- Keeps bilge water out of the electronics box of a small sailboat.
- Box rim: 140 × 104 mm outside, corner radius 7, wall 3 mm thick. In each corner the rim widens to a 14 mm square post.
- On every post, at 63 and 45 mm from the box's centre, stands a round stop 8 mm across and 2 mm high, with an M3 thread in it.
- A flat aluminium lid, 3 mm thick, is screwed down until it meets the four stops.
- The rim is sintered nylon, slightly rough.
- Splashes, and a short dip if the hull ships water. The lid comes off several times a season.
- 10 a year, plus spares.

With only four screws, the lid can't press hard between the corners, so the seal has to be soft. I take closed-cell foam, which follows the rough nylon under little force and doesn't soak up water.

The stops leave a 2 mm gap. A 3 mm sheet is squeezed by a third in it, the same each time the lid goes back on.

The outline copies the rim: a 3 mm band along the walls that widens over the posts. There, 8.2 mm holes clear the stops by 0.1 mm all round and leave at least 2.9 mm of foam about them, so water that comes down past a screw still meets foam before it reaches the room inside. The holes also hold the gasket in place while the lid is off. It is cut by laser, which needs no die for so few.

CAD program (build123d, mm):

```python
"""Box gasket."""

from build123d import *

BOX_SIZE = (140, 104, 54)
BOX_WALL = 3
BOX_R = 7
BOX_POSTS = [(x * (BOX_SIZE[0] / 2 - BOX_R), y * (BOX_SIZE[1] / 2 - BOX_R)) for x in (-1, 1) for y in (-1, 1)]
GASKET_T = 3
STOP_D = 8


def box_outline():
    """The rim of the box: its wall and corner posts."""
    long, wide, _ = BOX_SIZE
    with BuildSketch() as rim:
        RectangleRounded(long, wide, BOX_R)
        with BuildSketch(mode=Mode.SUBTRACT) as room:
            Rectangle(long - 2 * BOX_WALL, wide - 2 * BOX_WALL)
            with Locations(*BOX_POSTS):
                Rectangle(2 * BOX_R, 2 * BOX_R, mode=Mode.SUBTRACT)
            fillet(room.vertices(), 2)
    return rim.sketch


with BuildPart() as gasket:
    extrude(box_outline(), GASKET_T)
    with Locations(*BOX_POSTS):
        Hole(STOP_D / 2 + 0.1)

result = gasket.part
```
